This circuit board is also the airframe of a 62 g quadcopter. Datum: its centre, x left, y rearward, mm.

- Motors: 8 mm cans stand through it at (±32.5, ±32.5), under 53 mm propellers. Each takes 1.5 A through two 0.5 leads, 2.1 apart and 5.9 from its axis: rearward on the rear motors, sideways outward on the front ones.
- Legs: each has a 12.7 square seat in line with the diagonal. Claws 2.8 wide stand 6.05 from the motor's axis on the outer side and both flanks.
- Body: 1 mm walls cross the diagonals, outer face at 18.4, with locating notches 3.2 wide. The left side wall's outer face is at x = 20.5.
- Six-pin headers, pins 0.45 thick, 1.27 pitch: across each diagonal at 15.4, and along x at y = -17.7.
- Transducer pins, 0.7 thick: ±2.5 from (±7.5, -10), along 45° outward-rearward lines.
- Battery pins, 0.9 thick: (-17.3, 1.8 ± 1.27).
- USB socket: 7.5 wide, mouth at x = 22.

One foot may take 6 N. 15,000 a year.

The board must carry 6 N at a motor, 46 mm from its centre, and let the propellers' air past. I use 1.6 mm FR4, routed to outline, and open each arm into two struts 2 mm wide, between arcs of 29 and 31 mm radius. From the motor to their root is 29 mm, so each strut takes 87 Nmm on 0.85 mm³, about 100 MPa. FR4 bears over 300. The struts leave room for the motor's copper.

Each pad is 12.4 mm square, 0.15 clear of the leg's seat on its three free sides, with an 8.1 mm hole for the can. Notches 0.3 deep on three sides keep 0.15 from the claws.

The arm windows start 16.9 mm out, so the body's walls can pass down through them. A 3 mm tab in each fills the wall's notch with 0.1 on each side, and these four tabs locate the body. A rounded tongue, 8 mm wide, carries the USB socket out through the side wall.

The model, in build123d:

```python
"""Main board."""

import functools
import math
from build123d import *

MOTOR_PITCH = 65
ARM = MOTOR_PITCH / math.sqrt(2)
ARMS = {"front right": -135, "front left": -45, "rear left": 45, "rear right": 135}
BOARD_T = 1.6
CAN_PLAY = 0.05
STRUT_CENTRE, STRUT_R, STRUT_W = 48, 29, 2
WINDOW_FROM, WINDOW_TO, WINDOW_R = 16.9, 37.9, 1
TAB_W, TAB_TO = 3, 18.4
PAD_HALF, PAD_R, PAD_NOTCH_AT, PAD_NOTCH_W = 6.2, 1.2, 5.9, 3.2
TONGUE_R, TONGUE_TO, TONGUE_HALF = 7.5, 22.2, 4
HALF_HOLES, HALF_HOLE_D, HALF_HOLE_PITCH = 5, 0.6, 1  # in the tongue's edge; unplated
LEAD_AT, LEAD_APART, LEAD_HOLE = 5.9, 2.1, 0.8
DIAGONAL = 26
PLUG_AT = (-17.3, 1.8)
CAN_D = 8
PIN_PITCH = 1.27
PIN_HOLE = 0.65
STACK_AT = 15.4
STACK_PINS = 6
DISPLAY_PINS = 6
DISPLAY_PINS_Y = -17.7
SONAR_AT = (7.5, -10)
SONAR_PINS = 5
SONAR_HOLE = 0.9
SOCKET_PITCH = 2.54
SOCKET_HOLE = 1.2


def hand(angle):
    """+1 on the craft's left, -1 on its right: the two sides mirror each other."""
    return 1 if abs(angle) < 90 else -1


def on_arm(angle, u, v=0):
    """The point u along an arm and v across it."""
    c, s = math.cos(math.radians(angle)), math.sin(math.radians(angle))
    return u * c - hand(angle) * v * s, u * s + hand(angle) * v * c


def pin_row(count):
    return [(k - (count - 1) / 2) * PIN_PITCH for k in range(count)]


def by_corner(s, t):
    """On a motor pad: s from the motor's axis toward the corner that takes the leads, t across that line."""
    return ARM + (s + t) / math.sqrt(2), (s - t) / math.sqrt(2)


def sonar_pins(side):
    step = SONAR_PINS / 2 / math.sqrt(2)
    return [(side * (SONAR_AT[0] + k * step), SONAR_AT[1] + k * step) for k in (-1, 1)]


STACK_HOLES = {name: [on_arm(a, STACK_AT, v) for v in pin_row(STACK_PINS)] for name, a in ARMS.items()}
LEAD_HOLES = {name: [on_arm(a, *by_corner(LEAD_AT, k * LEAD_APART / 2)) for k in (1, -1)] for name, a in ARMS.items()}
SOCKET_HOLES = [(PLUG_AT[0], PLUG_AT[1] + k * SOCKET_PITCH / 2) for k in (1, -1)]


def oblong(x0, x1, y0, y1):
    return [(x0, y0), (x1, y0), (x1, y1), (x0, y1)]


def arm_oblong(angle, u0, u1, v0, v1):
    return [on_arm(angle, u, v) for u, v in oblong(u0, u1, v0, v1)][::hand(angle)]


CLAW_SIDES = (-90, 0, 90)


@functools.cache
def main_board_outline():
    with BuildSketch() as window:
        Polygon(*arm_oblong(45, WINDOW_FROM, WINDOW_TO, -12, 12), align=None)
        with Locations((STRUT_CENTRE, 0), (0, STRUT_CENTRE)):
            Circle(STRUT_R + STRUT_W, mode=Mode.SUBTRACT)
        fillet(window.vertices(), WINDOW_R)
        Polygon(*arm_oblong(45, WINDOW_FROM - 1, TAB_TO, -TAB_W / 2, TAB_W / 2), align=None, mode=Mode.SUBTRACT)
        fillet([v for v in window.vertices() if abs(v.X - v.Y) < TAB_W and v.X + v.Y < DIAGONAL - 1], 0.5)
    with BuildSketch() as tongue:
        with Locations((TONGUE_TO - TONGUE_R, 0)):
            Circle(TONGUE_R)
            Rectangle(3 * TONGUE_R, 2 * TONGUE_HALF, mode=Mode.INTERSECT)
    with BuildSketch() as outline:
        Rectangle(MOTOR_PITCH - 1, MOTOR_PITCH - 1)
        with PolarLocations(STRUT_CENTRE, 4):
            Circle(STRUT_R, mode=Mode.SUBTRACT)
        add(tongue.sketch)
        fillet([v for v in outline.vertices() if abs(abs(v.Y) - TONGUE_HALF) < 0.01], 0.5)
        spread = math.degrees((HALF_HOLES - 1) * HALF_HOLE_PITCH / TONGUE_R)
        with Locations((TONGUE_TO - TONGUE_R, 0)), PolarLocations(TONGUE_R, HALF_HOLES, -spread / 2, spread, endpoint=True):
            Circle(HALF_HOLE_D / 2, mode=Mode.SUBTRACT)
        with PolarLocations(ARM, 4, 45):
            RectangleRounded(2 * PAD_HALF, 2 * PAD_HALF, PAD_R)
            for turn in CLAW_SIDES:
                with Locations(Rot(0, 0, turn) * Pos(PAD_NOTCH_AT + 1, 0)):
                    RectangleRounded(2, PAD_NOTCH_W + 1, 0.5, mode=Mode.SUBTRACT)
            Circle(CAN_D / 2 + CAN_PLAY, mode=Mode.SUBTRACT)
        with PolarLocations(0, 4):
            add(window.sketch, mode=Mode.SUBTRACT)
    return outline.sketch


def board(outline, thickness, *holes):
    with BuildPart() as bare:
        extrude(outline, thickness)
        for d, places in holes:
            with Locations(*places):
                Hole(d / 2)
    return bare.part


DISPLAY_FEED = [(x, DISPLAY_PINS_Y) for x in pin_row(DISPLAY_PINS)]

result = board(main_board_outline(), BOARD_T, (PIN_HOLE, sum(STACK_HOLES.values(), DISPLAY_FEED)), (LEAD_HOLE, sum(LEAD_HOLES.values(), [])), (SONAR_HOLE, sonar_pins(1) + sonar_pins(-1)), (SOCKET_HOLE, SOCKET_HOLES))
```
